When a gripper closes, its lead screw pulls the bearing upward with as much as 490 N, and this part keeps the outer ring down. The zero plane is the bearing's top face. The ring is 19 mm outside and 13.4 mm inside, and stands 0.15 mm above the boss that holds it. That boss is 25 mm across, with three ribs reaching 16 mm from the axis at 0°, 120° and 240°, each with an M2.5 thread 12.5 mm out. The ribs fit the housing's 32 mm bore, which runs on upward round this part and has to let it through from below. A lock nut 14.7 mm over its corners turns inside. The travelling nut comes down to 3.2 mm above zero. Its racks pass outside a 16.5 mm radius, and its guide sleeve, at 210°, outside 13.5 mm, leaving a lane 9.2 mm wide along 240°. Make 300 a year.

Height is short: 3.2 mm in all, with a nut moving above. A plate 2.5 mm thick leaves 0.7 mm, provided that the screw heads are sunk flush.

The 16.8 mm bore covers 1.1 mm of the outer ring all round and clears the lock nut's corners by 1 mm. Outside, the plate follows the boss, with three ears 8 mm wide that end 15.8 mm from the axis. They stay 0.2 mm inside the housing's bore, inside the racks' radius and within the lane beside the sleeve. Because the ring stands proud, the plate bears on it and not on the boss, so the screws really clamp it.

Each ear takes 490/3 = 163 N in bending, close to a countersunk hole. For that I use 7075, milled in the vise and then faced to thickness.

The model, in CadQuery:

```python
"""Bearing retainer. Clamps the screw bearing's outer ring, and takes the pull of the grip."""

import math
import cadquery as cq

CLEAR = {2.5: 2.9, 3: 3.4, 4: 4.5, 6: 6.6}  # clearance holes
SINK = 2.24  # ISO 10642 head over thread diameter
PILOT_D = 32
PLATE_R = 28.3
PLATE_BOSS_D = 25
PLATE_RIB_W = 8
PLATE_BLEND = 2.5
PLATE_SHOULDER_D = 16.8
RETAINER_T = 2.5
RETAINER_R = 15.8
RETAINER_SCREW_R = 12.5


def plate_boss(reach, thickness):
    """The bearing boss with its three ribs, cut round at that radius."""
    boss = cq.Workplane("XY").circle(PLATE_BOSS_D / 2).extrude(thickness)
    rib = cq.Workplane("XY").box(PLATE_R + 1, PLATE_RIB_W, thickness, centered=(False, True, False))
    for angle in (0, 120, 240):
        boss = boss.union(rib.rotate((0, 0, 0), (0, 0, 1), angle))
    boss = (
        boss.edges("|Z")
        .filter(lambda e: math.hypot(e.Center().x, e.Center().y) < PILOT_D / 2)
        .fillet(PLATE_BLEND)
    )
    return boss.intersect(cq.Workplane("XY").circle(reach).extrude(thickness))


retainer = (
    plate_boss(RETAINER_R, RETAINER_T)
    .faces(">Z")
    .workplane(origin=(0, 0, 0))
    .hole(PLATE_SHOULDER_D)
    .faces(">Z")
    .workplane(origin=(0, 0, 0))
    .polarArray(RETAINER_SCREW_R, 0, 360, 3)
    .cskHole(CLEAR[2.5], 2.5 * SINK, 90)
)

result = retainer
```
